Each axle of a 207 kg wheeled robot hangs on a swing arm that turns about a cross shaft. I need the piece that turns on that shaft and carries the arm.

Datum is the robot's middle. The shaft is 16 mm and runs between two frame plates whose inner faces stand at ±174 mm. At each end sits a flanged bronze bush: 20 mm outside, 18 mm of body behind a 28 x 2 mm flange. Between flange and plate allow a 2 mm shim and 0.25 mm of play.

The rear arms are 8 mm steel plates centred at ±150 mm. The front arm is a 40 mm square steel tube in the middle, with two braces. All are joined rigidly to your piece and can be cut to suit it.

It swings 3.5 degrees each way, in road spray. Take 2 kN at each bush, in any direction. We need 60 a year.

The two bushes must stay in line although steel arms are welded on between them. One continuous tube does that: S235, which welds to the arms without fuss, sawn from thick-walled stock, 30 mm outside with a 5.5 mm wall.

Length follows from the plates: 348 − 2 × (2 + 2 + 0.25) = 339.5 mm.

Welding pulls the tube, so the seats are finished afterwards. The 19 mm bore leaves 0.5 mm a side, which is too much for a reamer alone: core-drill to 19.8 mm, then ream to 20 mm, in line from both ends. Each seat is 22 mm deep, so the 18 mm bush body never bottoms before its flange sits. A 5 mm wall remains round the bush. Bare S235 rusts in road spray, so the welded arm is painted, with the seats and the tube's end faces masked.

At 2 kN the bush sees 2,000 / (16 × 20) = 6 MPa, which is low for bronze. The rear arms are only about 20 mm inboard of the ends, so the tube hardly bends there. The front arm is the harder case, as it holds the tube in the middle. Even without its braces, the lever from the bush's middle to the square tube's side is 162 − 20 = 142 mm, and 2,000 × 142 / 2,224 mm³ = 128 MPa, against a yield of 235 MPa.

CAD program (CadQuery, mm):

```python
"""Pivot tube. It lies across the robot, but is drawn along z here; z = 0 is the robot's middle."""

import cadquery as cq

CHEEK_X = 174
BUSH_D = 20
BUSH_FLANGE = 2
BUSH_SEAT = 22
SHIM_T = 2
END_PLAY = 0.25
PIVOT_TUBE_D, PIVOT_TUBE_WALL, PIVOT_TUBE_X = 30, 5.5, CHEEK_X - SHIM_T - END_PLAY - BUSH_FLANGE

half = PIVOT_TUBE_X

drill_d = BUSH_D - 0.2
drill_depth = BUSH_SEAT + 0.5
tip = 0.3 * drill_d

seat = (
    cq.Workplane("XZ", origin=(0, 0, half))
    .polyline([
        (0, 0.5),
        (BUSH_D / 2, 0.5),
        (BUSH_D / 2, -BUSH_SEAT),
        (drill_d / 2, -BUSH_SEAT),
        (drill_d / 2, -drill_depth),
        (0, -drill_depth - tip),
    ])
    .close()
    .revolve(360, (0, 0, 0), (0, 1, 0))
)

result = (
    cq.Workplane("XY")
    .circle(PIVOT_TUBE_D / 2)
    .circle(PIVOT_TUBE_D / 2 - PIVOT_TUBE_WALL)
    .extrude(half, both=True)
    .cut(seat)
    .cut(seat.mirror("XY"))
)
```
